- Forms the removable cheek of a robot's shoulder fork and carries the arm's idle bearing.
- Datum: shoulder axis (x forward, z up) and mid-plane (y). All positions lie on the negative y side.
- The turret's wall ends at y = −60, with M4 threads at (−78, −87), (−44, −64), (20, −71), (2, −112) and 4 mm dowels at (−64, −64) and (8, −76). Above z = −57, and within 66 mm of the shoulder axis, it is open inward. At z = −122 a ledge juts out under the piece.
- The arm's hub turns at y = −40, on a 40 mm journal.
- Bearing 40 × 52 × 7, y = −49.5 to −56.5. Shaft seal 40 × 52 × 5 from y = −42.5.
- Cables come through a window, x ±20, z −106 to −85, and go up to the journal's bore. On the way a clamp holds them, on the face at y = −67, with M3 screws at (−35, −51) and (11, −51).
- A cover seals at y = −67, with M4 screws at (28, 49), (−12, 54), (−43, 30), (−65, −18), (24.5, −60), (48, −20), (50.5, 17), (−52, −117) and (14.5, −117).
- Radial load: 60 N at rest, about 3 kN in an end-stop crash.
- Solvent mist; 300 yearly.

This piece must come off so that the arm can be put in, yet return the bearing to the reducer's axis. Two dowels do that: one enters a reamed hole, the other a slot 4.02 × 5 mm that points at the first, so their spacing may vary. Four M4 screws clamp it, on flange sealant that keeps the mist out of the joint.

It is thin low down and steps inward above the turret's wall, with ribs and bosses inside. A356 sand-cast with a core for the step gives this shape at 300 a year; T6 gives it strength.

Bearing and seal both have 52 mm seats, bored from opposite sides, with a 2 mm shoulder of 48.5 mm bore between them. Three button heads on a 58 mm circle keep the bearing in. The joint face at −60 and the cover's face at −67 are milled, which leaves 7 mm, enough to sink the screw heads. The cable window is milled through, and the piece is painted.

The model, in FreeCAD:

```python
"""Turret side piece. The origin lies on the waist's axis (axis 1) at the floor; the shoulder axis (axis 2), the brief's datum, is at x = 18, z = 337."""

import math
import FreeCAD as App
import Part
from FreeCAD import Vector

SHOULDER_AT = (18, 337)  # axis 2, ahead of axis 1 and above the floor
DRAFT = 1.2  # degrees, on sand castings
STOCK = 2  # on machined faces of castings
LEAD = 0.5  # lead-in chamfer of bores and spigots
TIGHT = 0.02  # comes off the bore of a pressed bearing or dowel
PITCH = {2: 0.4, 2.5: 0.45, 3: 0.5, 4: 0.7, 5: 0.8, 6: 1, 8: 1.25}
CLEAR = {2: 2.4, 2.5: 2.9, 3: 3.4, 4: 4.5, 5: 5.5, 6: 6.6}


def ring(pcd, count, start, at=(0, 0)):
    """Spots on a bolt circle, from a start angle."""
    turns = [math.radians(start + k * 360 / count) for k in range(count)]
    return [(at[0] + pcd / 2 * math.cos(t), at[1] + pcd / 2 * math.sin(t)) for t in turns]


SEAM_GAP = 0.7  # a side piece's cast edge stands this far off the milled ledge under it, and its draft adds 0.4 to 0.5
BEARING_OD = 52
BEARING_W = 7
SEAL_W = 5
CHEEK_IN = 42.5
SKIRT_R = 84.5
SKIRT_Z = (196, 215)
TURRET_SIDE = 80
CHEEK = [(-50, 170, 14), (110, 170, 14), (110, 214, 14), (92, 267, -37), (48, 334, 40), (*SHOULDER_AT, 70), (-23, 308, 40)]  # (x, z, radius)
TURRET_TAIL = (-84.2, -30, 170, 261)  # the step behind the cheeks
FLARE, FLARE_Z = 22, {"front": 230, "back": 215}  # the skirt widens into the cheeks at this angle from these heights
TURRET_NEAR, TURRET_SPLIT, TURRET_SCOOP = -60, 280, 66  # joint with the side piece
TURRET_PIECE = -67
TURRET_WINDOW = (-2, 38, 231, 252)  # the harness leaves for the near cheek
PIECE2_SPOTS = [(-60, 250), (-26, 273), (38, 266), (20, 225)]  # clear of the gasket's band
PIECE2_SEAT = TURRET_NEAR - 2.8
PIECE2_PINS = [(-46, 273), (26, 261)]
PIN = 4
PIN_SLOT = (PIN + 0.02, PIN + 1)  # a side piece is placed by a reamed hole on one dowel, and clocked by a slot this wide and long on the other
NEAR_ROOM = [(-38, 232, 12), (30, 232, 12), (92, 267, -46.5), (48, 334, 31), (*SHOULDER_AT, 61), (-23, 308, 31)]
HEAD_SPOTS = [(46, 386), (6, 391), (-25, 367), (-47, 319), (42.5, 277), (66, 317), (68.5, 354)]
NEAR_SPOTS = HEAD_SPOTS + [(-34, 220), (32.5, 220)]
CLAMP_GRIP = 3.6
CLAMP2 = (6, 286)
CLAMP_SPOTS = [(CLAMP2[0] + x, CLAMP2[1]) for x in (-23, 23)]
BEARING_Y = CHEEK_IN + SEAL_W + 2  # inner side of the idle bearings of axes 2 and 3
BEARING_END = -BEARING_Y - BEARING_W
KEEPERS = ring(58, 3, 90, SHOULDER_AT)  # screws whose heads keep an idle bearing in


def outline(circles, y, inset=0):
    """The wire of a band laid anticlockwise round circles (x, z, radius); a negative radius is a hollow."""
    hubs = [(Vector(x, y, z), r - inset) for x, z, r in circles]
    turns = []
    for (a, p), (b, q) in zip(hubs, hubs[1:] + hubs[:1]):
        way = b - a
        turns.append(math.atan2(way.z, way.x) - math.acos((p - q) / way.Length))

    def at(k, t):
        return hubs[k][0] + Vector(math.cos(t), 0, math.sin(t)) * hubs[k][1]

    edges = []
    for k, (_, r) in enumerate(hubs):
        sweep = (turns[k] - turns[k - 1]) % math.tau - (math.tau if r < 0 else 0)
        edges.append(Part.Arc(at(k, turns[k - 1]), at(k, turns[k - 1] + sweep / 2), at(k, turns[k])).toShape())
        edges.append(Part.LineSegment(at(k, turns[k]), at((k + 1) % len(hubs), turns[k])).toShape())
    return Part.Wire(edges)


def corners(x0, x1, z0, z1, r):
    return [(x0 + r, z0 + r, r), (x1 - r, z0 + r, r), (x1 - r, z1 - r, r), (x0 + r, z1 - r, r)]


def slab(circles, y0, y1, draft=0):
    """An outline in x and z drawn out from y0 to y1, with draft."""
    if not draft:
        return Part.Face(outline(circles, y0)).extrude(Vector(0, y1 - y0, 0))
    inset = abs(y1 - y0) * math.tan(math.radians(draft))
    return Part.makeLoft([outline(circles, y0), outline(circles, y1, inset)], True, True)


def rod(at, d, y0, y1, draft=0):
    """A boss along y at (x, z)."""
    base, way, long = Vector(at[0], y0, at[1]), Vector(0, y1 - y0, 0), abs(y1 - y0)
    if draft:
        return Part.makeCone(d / 2, d / 2 - long * math.tan(math.radians(draft)), long, base, way)
    return Part.makeCylinder(d / 2, long, base, way)


def threads(spots, y, d, length, grip):
    """Blind threads from y inward, with the tap drill two pitches deeper."""
    pitch = PITCH[d]
    end = y + length - grip + 2 * pitch
    rooms = []
    for spot in spots:
        rooms += [rod(spot, d, y, end), rod(spot, d - pitch, end, end + 2 * pitch)]
    return rooms


def dowel_slot(pins, y0, y1):
    """The slot for the first of two dowels; it points at the second."""
    wide, long = PIN_SLOT
    here, other = [Vector(x, 0, z) for x, z in pins]
    reach = (other - here).normalize() * ((long - wide) / 2)
    return slab([(end.x, end.z, wide / 2) for end in (here - reach, here + reach)], y0, y1)


def ties(wire, spots, r):
    """Outlines of bosses round screws, each run out to the nearest edge of a wire."""
    out = []
    for x, z in spots:
        end = wire.distToShape(Part.Vertex(x, 0, z))[1][0][0]
        out.append([(x, z, r), (end.x, end.z, r)])
    return out


def envelope():
    """The round of the skirt, flaring upward: the half on the near side."""
    up, r, foot = Vector(0, 0, 1), SKIRT_R - 0.3, SKIRT_Z[0] + 1
    parts = []
    for z, turn in ((FLARE_Z["front"], 270), (FLARE_Z["back"], 180)):
        rise = 420 - z
        skirt = Part.makeCylinder(r, z - foot, Vector(0, 0, foot), up, 90)
        flare = Part.makeCone(r, r + rise * math.tan(math.radians(FLARE)), rise, Vector(0, 0, z), up, 90)
        parts += [s.rotated(Vector(0, 0, 0), up, turn) for s in (skirt, flare)]
    return parts[0].multiFuse(parts[1:]).removeSplitter()


def turret_skin():
    """The near half of the turret's outside, from which casting, side piece and cover are cut."""
    cheek = slab(CHEEK, 0, -TURRET_SIDE, DRAFT)
    tail = slab(corners(*TURRET_TAIL, 5), 0, -TURRET_SIDE, DRAFT)
    return cheek.fuse(tail).removeSplitter().common(envelope())


def above(z, y0, y1):
    """All above a ledge at z, with draft from y0 outward."""
    return slab(corners(-150, 150, z, 500, 5), y0, y1, DRAFT)


def turret_side_casting():
    boss = rod(SHOULDER_AT, 66, BEARING_END - STOCK, -CHEEK_IN, -3)
    pocket = slab(NEAR_ROOM, -75, -CHEEK_IN - 5.5, 2)
    pocket = pocket.common(slab(corners(-150, 150, CLAMP2[1] + 8, 500, 5), -75, -46, 2))
    pocket = pocket.cut([boss] + [slab(tie, -76, -45, -2) for tie in ties(outline(NEAR_ROOM, 0, -6), HEAD_SPOTS, 5.5)])
    piece = turret_skin().common(above(SKIRT_Z[1] + SEAM_GAP, -CHEEK_IN, TURRET_PIECE))
    return piece.cut(pocket)


def turret_side_step():
    """What the turret's own near wall takes from the side piece."""
    foot = SKIRT_Z[1] - 10
    step = Part.makeBox(180, -30 - TURRET_NEAR, TURRET_SPLIT + 1 - foot, Vector(-95, TURRET_NEAR, foot))
    step = step.cut(rod(SHOULDER_AT, 2 * TURRET_SCOOP - 2, -70, -20))
    return step.makeFillet(7.5, [e for e in step.Edges if e.BoundBox.YLength > 1])


piece = turret_side_casting()
piece = piece.cut(turret_side_step())
piece = piece.cut(slab(corners(*TURRET_WINDOW, 5.2), -80, -50))
piece = piece.cut(rod(SHOULDER_AT, 68, BEARING_END - STOCK - 0.5, BEARING_END))

# Lip seal from within, bearing from without, and the shoulder between them
for seat in (
    rod(SHOULDER_AT, BEARING_OD - 3.5, BEARING_END, -CHEEK_IN),
    rod(SHOULDER_AT, BEARING_OD, -CHEEK_IN, -CHEEK_IN - SEAL_W),
    rod(SHOULDER_AT, BEARING_OD + 2 * LEAD, -CHEEK_IN, -CHEEK_IN - LEAD, 45),
    rod(SHOULDER_AT, BEARING_OD - TIGHT, BEARING_END, -BEARING_Y),
    rod(SHOULDER_AT, BEARING_OD - TIGHT + 2 * LEAD, BEARING_END, BEARING_END + LEAD, 45),
):
    piece = piece.cut(seat)

# Clearance holes and counterbores of the turret side screws
piece = piece.cut([rod(spot, CLEAR[4], PIECE2_SEAT, TURRET_NEAR) for spot in PIECE2_SPOTS])
piece = piece.cut([rod(spot, 8, PIECE2_SEAT - 5, PIECE2_SEAT) for spot in PIECE2_SPOTS])

piece = piece.cut(rod(PIECE2_PINS[1], PIN, TURRET_NEAR - 8, TURRET_NEAR))
piece = piece.cut(dowel_slot(PIECE2_PINS, TURRET_PIECE, TURRET_NEAR))

# Threads for the shoulder's cover, clamp and bearing screws
piece = piece.cut(threads(NEAR_SPOTS, TURRET_PIECE, 4, 12, 6.5))
piece = piece.cut(threads(CLAMP_SPOTS, TURRET_PIECE, 3, 8, CLAMP_GRIP))
piece = piece.cut(threads(KEEPERS, BEARING_END, 4, 6, 0))

result = piece.removeSplitter()
Part.show(result)
```
